The turning core of an eight-pole motor is a stack of 100 sheets, 50 mm long, with magnets on its rim. 2,000,000 sheets are needed a year.
- Shaft: seat of 36.00 mm, with one keyway 6 wide and 2.5 deep at 90 degrees. Peak torque for the whole stack is 14.3 N m, reversing.
- Magnets: two rows of eight, each row 25 mm long. Inner radius 32 mm, arc 41 degrees, pitch 45 degrees.
- To smooth the torque, the two rows must be offset by 7.5 degrees, evenly about the keyway's line.
- The magnets need something to locate them while their adhesive sets.
- Tooling money covers one die.

One die has to give two angular positions. I put the key tab 3.75 degrees off a pole's centre. Half the sheets go on as stamped and half turned over, which moves the poles 3.75 degrees the other way and gives the 7.5 between the rows.

The sheet is 0.5 mm M400-50A, a plain ring of 64 mm outside diameter. A compound die cuts bore and rim in one stroke, so they stay concentric.

Eight nibs on the rim, 2 mm wide and 0.8 high, stand between the magnets. The free gap there is 4 degrees at radius 32, or 2.2 mm, so each magnet drops in with about 0.1 mm to spare at each side.

The bore is 36.06 and the tab 5.9 wide, loose enough to slide on as a pack and to leave room for a film of retaining adhesive, which takes up the play under reversing torque. The tab is 2 mm high and clears the keyway's floor by 0.5.

The model, in FreeCAD:

```python
"""Rotor lamination. The tab lies half the stagger off a pole, so the second stack is the first turned over."""

import FreeCAD as App
import Part
from FreeCAD import Vector

PUNCH_CORNER = 0.3
LAMINATION_T = 0.5
CORE_D, CORE_BORE_PLAY, POLES, STAGGER = 64, 0.06, 8, 7.5
NIB_W = 2
NIB_H = 0.8
TAB_W = 5.9
TAB_H = 2
CORE_SEAT_D = 36
NIB_ANGLE = 180 / POLES + STAGGER / 2

ORIGIN = Vector(0, 0, 0)
Z = Vector(0, 0, 1)


def rounded_plate(length, width):
    plate = Part.makeBox(length, width, LAMINATION_T, Vector(-length / 2, -width / 2, 0))
    corners = [e for e in plate.Edges if e.BoundBox.ZLength > LAMINATION_T / 2]
    return plate.makeFillet(PUNCH_CORNER, corners)


# The cylinder seams lie under a nib and under the tab
core = Part.makeCylinder(CORE_D / 2, LAMINATION_T).rotated(ORIGIN, Z, NIB_ANGLE)
nib = rounded_plate(2 * NIB_H, NIB_W).translated(Vector(CORE_D / 2, 0, 0))
nibs = [nib.rotated(ORIGIN, Z, NIB_ANGLE + i * 360 / POLES) for i in range(POLES)]
lamination = core.multiFuse(nibs)

bore = Part.makeCylinder((CORE_SEAT_D + CORE_BORE_PLAY) / 2, LAMINATION_T).rotated(ORIGIN, Z, 90)
lamination = lamination.cut(bore)

tab = rounded_plate(TAB_W, 2 * TAB_H).translated(Vector(0, CORE_SEAT_D / 2, 0))
lamination = lamination.fuse(tab).removeSplitter()

result = lamination
Part.show(result)
```
